Two of these hold each blade of a screen printer to its lifting carrier. With the blade's edge as datum, the carrier's end face has two M5 threads 13 mm outward, 56.7 and 78.7 mm up. Their screws have washers 15 mm across and 2 mm thick. The blade leans 15° inward at the top and must be adjustable from 10 to 20° and by 1.5 mm up or down at each end. Its clamped part is a pack 19.7 mm thick and 22 mm high, centred 34 mm up the blade; only the 7 mm rubber runs on down to the edge. The pack slides in lengthwise and is locked and freed by hand for washing. Each piece takes 98 N upwards and up to 160 N along the stroke at the edge. That makes 80 pieces a year.

A plate with a window lets the pack slide in lengthwise. The window is 20.3 × 22.6 mm, 0.6 mm larger than the pack each way, and tilted by 15°. A 10 mm gap in its lower side lets the rubber through, while the lips beside it carry the pack.

The wall on the outer side is 9 mm thick and has an M6 thread for a hand screw, or for a spring plunger in the wall-side jaw, which presses the pack against the opposite wall and takes up the play. The thread runs in the plate's edge, with 1.8 mm of metal beside it. That is why I use 9.53 mm steel, laser-cut, tapped and zinc-plated.

A 20 mm stem reaches up to the carrier. Its lower hole is an upright slot, 7 mm wide with 3 mm of travel, that sets the height. The upper one is 9.5 mm and lets the jaw swing to set the lean. 160 N × 45/22 = 327 N at the outer wall's foot gives 75 MPa at the thread.

The hand screw loads the jaw harder, because the gap leaves the window open below. Tightened with 0.8 N m, it presses with some 670 N, 13.35 mm below the middle of the 4.7 mm upper wall. There 670 × 13.35 / 35.1 = 255 MPa of bending and 15 MPa of tension make 270 MPa, and mild steel S235 yields at 235. So a jaw of mild steel can be bent open by hand. I have this one cut from S500MC, which yields at 500 MPa, 1.85 times that stress. It is laser-cut and zinc-plated like mild steel, and only the tapping is slower.

The model, in FreeCAD:

```python
"""Blade jaw. The blade's pack slides through it lengthwise. Its origin is the printing edge, and x points away from the other blade."""

import FreeCAD as App
import Part
from FreeCAD import Vector

PLATE_6 = 6.35
PLATE_10 = 9.53  # steel S500MC: the hand screw can bend a jaw of mild steel open
PLATEN_TOP = 800
MESH_T = 0.3
BLADE_Y = 39
BLADE_LEAN = 15
BLADE_H = 45
RUBBER_T = 7
PRINT_DROP = 37
EDGE_Y, EDGE_Z = 26, PLATEN_TOP + MESH_T + PRINT_DROP
STRAP_W = 22
BLADE_SCREW_H = BLADE_H - STRAP_W / 2
JAW_PLAY, JAW_WALL, JAW_BACK, JAW_SCREW_ZS, JAW_SET = 0.6, 5, 9, (894, 916), 3  # the slot levels the blade, and the wide upper hole lets it lean 10 to 20 degrees


def rounded_plate(x, y, width, height, radius):
    """A plate with its low corner at x, y and its upright edges rounded."""
    box = Part.makeBox(width, height, PLATE_10, Vector(x, y, 0))
    return box.makeFillet(radius, [e for e in box.Edges if e.BoundBox.ZLength > PLATE_10 / 2])


def upright_slot(x, y, separation, width):
    r, h = width / 2, separation / 2
    right_low, right_high = Vector(x + r, y - h, 0), Vector(x + r, y + h, 0)
    left_low, left_high = Vector(x - r, y - h, 0), Vector(x - r, y + h, 0)
    wire = Part.Wire([
        Part.LineSegment(right_low, right_high).toShape(),
        Part.Arc(right_high, Vector(x, y + h + r, 0), left_high).toShape(),
        Part.LineSegment(left_high, left_low).toShape(),
        Part.Arc(left_low, Vector(x, y - h - r, 0), right_low).toShape(),
    ])
    return Part.Face(wire).extrude(Vector(0, 0, PLATE_10))


pack, stem = RUBBER_T + 2 * PLATE_6 + JAW_PLAY, BLADE_Y - EDGE_Y
pivot, lock = [z - EDGE_Z for z in JAW_SCREW_ZS]
lean = App.Placement(Vector(0, 0, 0), App.Rotation(Vector(0, 0, 1), BLADE_LEAN))
mouth = (lean * App.Placement(Vector(pack / 2 - PLATE_6, BLADE_SCREW_H - JAW_PLAY / 2, 0), App.Rotation())).toMatrix()

holder = rounded_plate(-pack / 2 - JAW_WALL, -STRAP_W / 2 - JAW_WALL, pack + JAW_WALL + JAW_BACK, STRAP_W + 2 * JAW_WALL, 3)
arm = rounded_plate(stem - 10, BLADE_H + 1, 20, lock + 9 - BLADE_H, 3)
jaw = holder.transformed(mouth).fuse(arm).removeSplitter()

pocket = Part.makeBox(pack, STRAP_W + JAW_PLAY, PLATE_10, Vector(-pack / 2, -(STRAP_W + JAW_PLAY) / 2, 0))
opening = Part.makeBox(RUBBER_T + 3, STRAP_W, PLATE_10, Vector(-(RUBBER_T + 3) / 2, -STRAP_W, 0))
jaw = jaw.cut(pocket.transformed(mouth))
jaw = jaw.cut(opening.transformed(mouth))
jaw = jaw.cut(upright_slot(stem, pivot, JAW_SET, 7))
jaw = jaw.cut(Part.makeCylinder(4.75, PLATE_10, Vector(stem, lock, 0)))

screw_hole = Part.makeCylinder(3, JAW_BACK, Vector(pack / 2, JAW_PLAY / 2, PLATE_10 / 2), Vector(1, 0, 0))
jaw = jaw.cut(screw_hole.transformed(mouth))

result = jaw.removeSplitter()
Part.show(result)
```
